In a jack stand, a toothed iron column slides in a steel sleeve that is open on the tooth side. This part closes the opening at the top and guides the tooth tips, leaving them 0.9 mm of play. The sleeve's cheeks are 27.2 mm apart, and it may be welded to them. Measured down from the sleeve's top, there is room for 26 mm; below that a pawl swings.

The teeth have a 17.5 mm pitch with flat tips 3 mm high. When the column drops it can lean, so that its teeth overhang the guide by up to 0.8 mm, and they must not catch. A plate tongue 16 mm wide and 4.76 mm thick has to stand behind the guiding face. A 250 N push on the raised column's head, 285 mm above its foot, becomes about 1.2 kN here. 40,000 are wanted each year.

A flat plate would guide the teeth but give little to weld. A small channel has two legs that lie against the cheeks, and its hollow takes the tongue: 21.1 mm clear for 16 mm. It is 3.04 mm S235 from a progressive die, 27.2 mm wide to fill the gap, with legs 13 mm long.

The height follows from the teeth. A flat as tall as one pitch, 17.5 mm, always has tooth tip in front of it, wherever the column stands. Above it come 4.5 mm of lead-in, ground at 20 degrees, so the whole is 22 mm tall. The lead-in is 4.5 × tan 20° = 1.6 mm deep, twice the 0.8 mm overhang, so a leaning column's teeth slide in.

With 1.2 kN on the middle of the web, whose legs the cheeks keep from turning, bending is about 1,200 × 24/8/27 = 133 MPa, below the steel's 235.

The part in CadQuery (millimetres):

```python
"""Bridge."""

import math

import cadquery as cq

COLUMN_T = 25.4
PLAY = 0.9  # a side
THROAT = COLUMN_T + 2 * PLAY
BRIDGE_T, BRIDGE_R, BRIDGE_LEG = 3.04, 3.1, 13
BRIDGE_H, LEAD_L, LEAD_ANGLE = 22, 4.5, 20  # a whole pitch of flat, under a lead-in for the teeth of a leaning column


def channel(length, width, thickness, radius, height):
    """A bent U that opens toward +x."""
    outside = (
        cq.Workplane("XY")
        .box(length, width, height, centered=(False, True, False))
        .edges("|Z and <X")
        .fillet(radius + thickness)
    )
    inside = (
        cq.Workplane("XY")
        .box(length, width - 2 * thickness, height, centered=(False, True, False))
        .edges("|Z and <X")
        .fillet(radius)
        .translate((thickness, 0, 0))
    )
    return outside.cut(inside)


lead_t = LEAD_L * math.tan(math.radians(LEAD_ANGLE))
lead = (
    cq.Workplane("XZ")
    .polyline([(-lead_t, BRIDGE_H - 2 * LEAD_L), (lead_t, BRIDGE_H), (-lead_t, BRIDGE_H)])
    .close()
    .extrude(THROAT, both=True)
)

bridge = channel(BRIDGE_LEG, THROAT, BRIDGE_T, BRIDGE_R, BRIDGE_H).cut(lead)

result = bridge
```
